Below the rear bearing of a vertical lathe spindle sits the belt pulley. A locknut under the pulley has to push the bearing's tapered inner ring up its seat, and this part passes the push on.

Heights are counted down from the bearing's lower face.
- Spindle: 220 mm in diameter down to 48 mm, then a shoulder to 210 mm for the pulley.
- Pulley: its flat hub face stands at 50 mm and is much wider than the spindle.
- Bearing: the inner ring's face begins at the 220 mm spindle and is about 15.5 mm wide.
- A fixed cap surrounds the spindle. Its bore is 252 mm from 20 to 35 mm, and wider above.
- Bearing grease must stay in, and belt dust out, without a rubbing seal.
- The spindle turns at up to 1,200 rpm, and the push must not tilt the bearing ring.
- 20 machines a year, one in each.

The push has to end in the bearing and nowhere else. A ring 50 mm long does that: it stands 2 mm past the spindle's shoulder, so the pulley presses on the ring. At 48 mm or less the pulley would stop on the shoulder and the bearing would stay loose on its taper.

The outside is 250 mm. Inside the cap's 252 mm bore this leaves a gap of 1 mm all round over 15 mm of length, which holds back grease and dust without touching. It also gives a wall of about 15 mm, nearly as wide as the bearing ring's face.

The bore is 220.1 mm, so the ring slides along the spindle by hand and can't take up the nut's force by jamming.

It is turned from C45 and ground, because end faces out of parallel would tilt the bearing ring. All four edges have 0.5 mm chamfers.

The model, in CadQuery:

```python
"""Pulley spacer.

The ring stands on z = 0 with its pulley end, and z points up to the bearing.
The names in _Z are heights from the spindle's nose, above all three bearings: CARTRIDGE_Z spans the bearings' housing,
REAR_BEARING_Z is the bearing's lower face, and PULLEY_Z spans the pulley.
"""

import cadquery as cq

REAR_BEARING = (220, 340, 90)
CARTRIDGE_Z = (-590, -100)
REAR_BEARING_Z = CARTRIDGE_Z[0] + 20
PULLEY_Z = (-800, -620)

bore = REAR_BEARING[0] + 0.1
outside = 250
height = REAR_BEARING_Z - PULLEY_Z[1]
edge = 0.5

ring = (
    cq.Workplane("XY")
    .circle(outside / 2)
    .circle(bore / 2)
    .extrude(height)
    .edges("%CIRCLE")
    .chamfer(edge)
)

result = ring
```
